A processor is pressed into its socket by a sprung heat sink with 900 N. Design the piece under the circuit board that takes this load, so that the board doesn't bend.

Datum: the socket's centre, in mm.
- Six M3 screws come down through 6 mm holes in the board, at (-48, -35), (0, -35), (0, 35), (48, 35), (-48, 35) and (48, -35). Their ends reach 2.1 below the board's underside. The first four carry 225 N each.
- The board is 2.4 thick. An insulating film, 0.25 thick, will lie between it and your piece.
- Capacitors hang under the board within 28 x 17 at the centre.
- A steel floor lies 3 below the board, with 112 x 84 free on it.

The loaded screws are tightened from above, when nobody can reach underneath. Two per server, 80,000 a year.

Stiffness grows with the cube of thickness, so the plate takes all the depth there is. Of the 3 mm, the film uses 0.25 and another 0.25 stays free above the floor, which leaves 2.5 mm. It is galvanised steel, 110 x 82 mm, blanked in a press.

Nobody can hold a nut below, so the plate itself is tapped M3. The screw ends pass only 1.85 mm into its thickness. That is enough for 225 N, which puts 17 MPa on some 13 mm² of thread, but it is under four turns. For more grip when the screws are tightened, each hole goes through a boss, half-sheared upward by 1 mm, with a recess 1 mm deep below it. The boss passes through the film and 0.75 mm into the board's hole. The screw's end comes 0.35 mm out of the thread, inside the recess, so the thread engagement is the full 2.5 mm, five turns.

The bosses are 5.5 mm across in 6 mm holes, so they also locate the plate.

Extruded collars 1.3 mm high would give 3.15 mm of thread, about one diameter, but this plate can't supply them. Each takes about 24 mm³ of steel, and a 2.5 mm tapping hole through the plate yields 12 mm³ at most. A half-sheared boss takes its steel from the recess below it. The 1.5 mm of thickness that still joins each boss to the plate carries 225 N at 9 MPa.

A window of 30 x 19 mm clears the capacitors by 1 mm all round. The corners have a 3 mm radius.

CAD program (FreeCAD, mm):

```python
"""Backplate."""

import FreeCAD as App
import Part
from FreeCAD import Vector

M3 = 3
CPU_CAVITY = (28, 17)
PLATE = (110, 82)
BACKPLATE_T = 2.5
SINK_SCREWS, SINK_CLIPS = [(-48, -35), (0, -35), (0, 35), (48, 35)], [(-48, 35), (48, -35)]
BOSS_D, BOSS_H = 5.5, 1


def block(x, y, z, r):
    box = Part.makeBox(x, y, z, Vector(-x / 2, -y / 2, 0))
    upright = [e for e in box.Edges if abs(e.tangentAt(e.FirstParameter).z) > 0.9]
    return box.makeFillet(r, upright)


def rounds(points, d, z, height):
    return [Part.makeCylinder(d / 2, height, Vector(x, y, z)) for x, y in points]


def bosses(body, points, d, t, rise):
    """Half-sheared bosses, tapped M3, each over a recess as deep as the boss is high."""
    body = body.fuse(rounds(points, d, t, rise))
    body = body.cut(rounds(points, d, 0, rise))
    return body.cut(rounds(points, M3, 0, t + rise))


plate = block(PLATE[0], PLATE[1], BACKPLATE_T, 3)
plate = plate.cut(block(CPU_CAVITY[0] + 2, CPU_CAVITY[1] + 2, BACKPLATE_T, 2))  # room for the capacitors
result = bosses(plate, SINK_SCREWS + SINK_CLIPS, BOSS_D, BACKPLATE_T, BOSS_H)
Part.show(result)
```
